This plate closes the underside of a pocket camera's cast body, which is 122.6 mm wide and 33 mm deep, and holds the lower ends of its folding front; 20,000 are needed a year. With x from the lens axis and y forward from the camera's rear face, it takes riveted pins with 1.5 mm tails at (−10, 8.7), (−30.2, 12.2) and (63.06, 24.8), the second pulled sideways by a spring with 8 N, and a 2.1 mm hinge rod at (30, 36.5), and M1.6 countersunk screws hold it at (±38.8, 4.1) and (±54, 28.2). A threaded 1/4-20 bush, 7.8 mm across, sits flush in an 11.6 mm boss at (−37.4, 30.6) and is pulled outward by the tripod screw, while the hinged back's edge passes 0.2 mm above the plate, outside a body wall that beside it reaches x ±59.4 and back to y 2.5, and must be covered against light.

Everything here lies in one plane, so a flat blank will do: 0.91 mm DC01 steel, pierced and blanked, countersunk in a jig and chromed.

The outline reaches x ±61.4 and back to y 0.5, about 2 mm beyond the body wall both ways, so it laps under the back's edge and light has to turn a corner. In front, a tongue 67 mm wide runs out to y 39.3 and leaves 1.7 mm of metal ahead of the hinge rod's hole. A round-ended ear 4.4 mm wide carries the pin at x 63.06.

Pin holes are 1.55 mm. The 8 N spring puts only 8 / (1.5 × 0.91) = 6 MPa on its hole.

Over the tripod boss the outline swells to a disc of 11.8 mm. Its hole is 6.7 mm, which passes the 6.35 mm tripod screw but not the 7.8 mm bush, so the plate backs up the bush against the screw's pull.

CAD program (CadQuery, mm):

```python
"""Bottom plate."""

import cadquery as cq

T = 0.91  # sheet thickness
CORNER = 12
DEPTH = 33
FRONT_CORNER = 8
TRIPOD = (-37.4, 30.6)
TRIPOD_BOSS = 11.6
PLATE_SCREWS, SINK_D = [(s * x, y) for s in (-1, 1) for x, y in ((38.8, 4.1), (54, 28.2))], 2.6
BACK_PIN = (63.06, 24.8)
HINGE = (30, 36.5)
REAR_PIN = (-10, 8.7)
ANCHOR = (-30.2, 12.2)
TAIL_D = 1.5
TAIL_HOLE = TAIL_D + 0.05
ROD_D = 2.1


def mirrored(*corners):
    return [*corners, *[(-x, *rest) for x, *rest in reversed(corners)]]


def outline(*corners):
    """A polygonal plate; the third number rounds its corner."""
    body = cq.Workplane("XY").polyline([(x, y) for x, y, r in corners]).close().extrude(-T)
    for x, y, r in corners:
        corner = cq.selectors.NearestToPointSelector((x, y, -T / 2))
        body = body.edges("|Z").edges(corner).fillet(r)
    return body


plate = outline(
    *mirrored((33.5, 39.3, 2), (33.5, DEPTH, 1), (61.4, DEPTH, FRONT_CORNER), (61.4, 0.5, CORNER - 0.5))
)

back_lug = (
    cq.Workplane("XY")
    .center((58 + BACK_PIN[0]) / 2, BACK_PIN[1])
    .slot2D(BACK_PIN[0] - 58 + 4.4, 4.4)
    .extrude(-T)
)
tripod_boss = cq.Workplane("XY").center(*TRIPOD).circle((TRIPOD_BOSS + 0.2) / 2).extrude(-T)

plate = (
    plate.union(back_lug)
    .union(tripod_boss)
    .pushPoints([REAR_PIN, ANCHOR, BACK_PIN])
    .hole(TAIL_HOLE)
    .pushPoints([HINGE])
    .hole(ROD_D + 0.05)
    .pushPoints([TRIPOD])
    .hole(6.7)
)

# For JCIS 10-70 M1.6 screws, sunk in the underside; local x runs along global y
result = (
    plate.copyWorkplane(cq.Workplane("YX", origin=(0, 0, -T)))
    .pushPoints([(y, x) for x, y in PLATE_SCREWS])
    .cskHole(1.8, SINK_D, 90)
)
```
